The latch of an inner glass door has a knob with a tongue, which turns a quarter turn up from below and ends pointing sideways. It needs a fixed catch on the cabinet's front frame that pulls the door onto its gasket.

- Datum: the knob's axis, and the frame's face.
- Two M4 nuts in the frame, 74 mm to the side of the axis, 31 mm above and 31 below its height.
- The tongue is 16 mm wide and 4.5 thick, and its tip turns at 63 mm radius. Latched, its outer face must lie 20 mm off the frame; before that it may stand 2 mm further out.
- The glass's edge passes 54 mm from the axis, and must clear the catch as the door opens.
- An outer door passes 37 mm off the frame.
- The gasket pushes the tongue outward with up to 22 N; someone may pull on the latched door with 50 N more.
- Ethanol, damp, up to 60 °C. 2,000 a year.

The tongue has to slide up under something, so the catch is a post with a lip. I mould it in glass-filled nylon, which is stiff, slides well and stands ethanol.

The lip's underside lies 20 mm off the frame where the tongue comes to rest. Below that it slopes away by 3.3 mm in 30, so it catches a tongue standing 2 mm out and draws it in gently. The lip reaches 11 mm from the post, which holds 7 mm of tongue and stops 2 mm short of the passing glass.

It is 4.4 mm thick at the resting place. There 72 N at about 7.5 mm from the root gives 72 x 7.5 / 52 = 10 MPa, little for this material. It thins along the ramp, where the load is only starting.

The space under the lip is open down to the frame, so the rear half of the mould forms it without a slide. The post is cored from behind, with side walls near 2.5 mm, and long screws pass right through it.

The model, in build123d:

```python
"""Keeper. The latch's tongue comes up the ramp under its lip.

x = 0 is the line of the two nuts, and the knob's axis lies at x = 74;
y points up from the axis's height, z out from the frame's face.
"""

from build123d import *

GLASS_T = 5
GLASS_OFF = 10
BLOCK_WALL = 3
KNOB_GAP = 0.5
KNOB_T = 4.5
KEEPER_L = 76
KEEPER_W = 14
KEEPER_LIP = 11
KEEPER_H = 24.4
KEEPER_SCREWS = (-31, 31)
LOW = (Align.CENTER, Align.CENTER, Align.MIN)
CUT = Mode.SUBTRACT

under, a, b = GLASS_OFF + GLASS_T + KNOB_GAP + KNOB_T, KEEPER_W / 2, KEEPER_L / 2
with BuildPart() as keeper:
    with BuildSketch() as outline:
        SlotOverall(KEEPER_L, KEEPER_W, rotation=90)
        Rectangle(a + KEEPER_LIP, KEEPER_L - 6, align=(Align.MIN, Align.CENTER))
        fillet(outline.vertices().group_by(Axis.X)[-1], 3)
    extrude(amount=KEEPER_H, taper=1)
    with BuildSketch(Plane.YZ.offset(a)):
        Polygon((-b, 0), (b, 0), (b, under), (-8, under), (-b, under + 3.3), align=None)
    extrude(amount=KEEPER_LIP, mode=CUT)
    draft(keeper.faces().filter_by(Plane.YZ), Plane.XY.offset(under), -0.7)
    with BuildSketch():
        RectangleRounded(9, 53, 1.5)
    extrude(amount=KEEPER_H - BLOCK_WALL, taper=1, mode=CUT)
    fillet(keeper.edges(Select.LAST).group_by(Axis.Z)[-1], 1)
    with Locations(*[(0, y) for y in KEEPER_SCREWS]):
        Cone(2.7, 2.45, KEEPER_H - BLOCK_WALL, align=LOW, mode=CUT)
        Hole(2.25)

result = keeper.part
```
